Design the lid for a round tank of ice cream mix, 300 a year. Staff lift it off by hand to refill and wash.

Datum: the tank's rim plane and its axis.

- The opening is 350 mm across with an edge rounded to 5.2 mm. The rim is flat out to 400 mm.
- An agitator hub 16 mm across turns 12.5 mm below the rim, 98 mm from the axis.
- In the middle the lid carries a knob with an M6 screw.
- At 89 mm from the axis it carries a disinfecting lamp with an M20 thread 12 mm long, which needs a flat seat 34 mm across and, below the lid, a nut 26 mm across flats.
- It must find its place without care and not slide off.
- Food contact below, with condensation. No fasteners to the tank.

The lid drops into the opening with a round channel and hangs on the rim by a flange. The channel reaches 10 mm below the rim, which centres the lid, and runs well outside the agitator's hub. It is 20 mm wide, so that a cloth reaches its floor. Inside it the flat middle rises to 3 mm above the rim.

Its outer wall widens from 340 to 344 mm across, so it enters the 350 mm opening easily and, as the rim's edge is rounded, ends with 4 mm of play all round. The flange reaches 384 mm and covers 17 mm of the rim, 12 mm of it flat, more than the lid can shift.

1 mm of 304 is enough, because the channel stiffens the flat middle. The lid weighs about 1 kg. Spinning needs one mandrel, which suits 300 a year better than a press tool. Two holes, 6.6 and 20.3 mm, take knob and lamp on the flat.

The middle is raised for the lamp's sake. Nothing keeps staff from turning the lid, and at 89 mm from the axis the lamp can then stand right over the agitator's hub. It reaches 11 mm below the flat. In a plain dish 10 mm deep that is 21 mm below the rim, 8.5 mm deeper than the top of the hub, and the lamp would land on it. From the raised flat it reaches only 8 mm below the rim and clears the hub by 4.5 mm, so the lid can be set down at any angle.

CAD program (CadQuery, mm):

```python
"""Tank lid. z = 0 is the underside of its flat, 3 mm above the tank's rim plane."""

import cadquery as cq

UV_AT = (-80, -40)
UV_D = 20
LID = [(0, 0), (146, 0), (150, -13), (170, -13), (172, -3), (192, -3)]  # the channel centres it; the raised flat keeps the lamp above the agitator's hub at any angle
LID_T, LID_BEND = 1, 3
CLEARANCE = {3: 3.4, 4: 4.5, 5: 5.5, 6: 6.6, 8: 9}


def figure(points):
    """A polygon; a point's third figure is the radius of its corner."""
    outline = cq.Wire.makePolygon([cq.Vector(x, y, 0) for x, y, _ in points], close=True)
    shape = cq.Sketch().face(outline)
    for x, y, radius in points:
        if radius:
            shape = shape.reset().vertices(cq.selectors.NearestToPointSelector((x, y, 0))).fillet(radius)
    return shape.reset()


def strip(points, t, r):
    """Outline of a folded sheet: points are the sharp corners of the face that has the metal on its left; r is the inner radius of the bends."""
    corner = [cq.Vector(x, y, 0) for x, y in points]
    ways = [(b - a).normalized() for a, b in zip(corner, corner[1:])]
    near, far = [], []
    for p, a, b in zip(corner, [ways[0], *ways], [*ways, ways[-1]]):
        turn = a.cross(b).z
        q = p + cq.Vector(-a.y - b.y, a.x + b.x, 0) * (t / (1 + a.dot(b)))
        near.append((p.x, p.y, 0 if abs(turn) < 1e-9 else r + t * (turn > 0)))
        far.append((q.x, q.y, 0 if abs(turn) < 1e-9 else r + t * (turn < 0)))
    return near + far[::-1]


lid = (
    cq.Workplane("XZ")
    .placeSketch(figure(strip(LID, LID_T, LID_BEND)))
    .revolve(360, (0, 0, 0), (0, 1, 0))
)
lid = lid.cut(cq.Workplane("XY").circle(CLEARANCE[6] / 2).extrude(LID_T))
lid = lid.cut(cq.Workplane("XY").pushPoints([UV_AT]).circle((UV_D + 0.3) / 2).extrude(LID_T))

result = lid
```
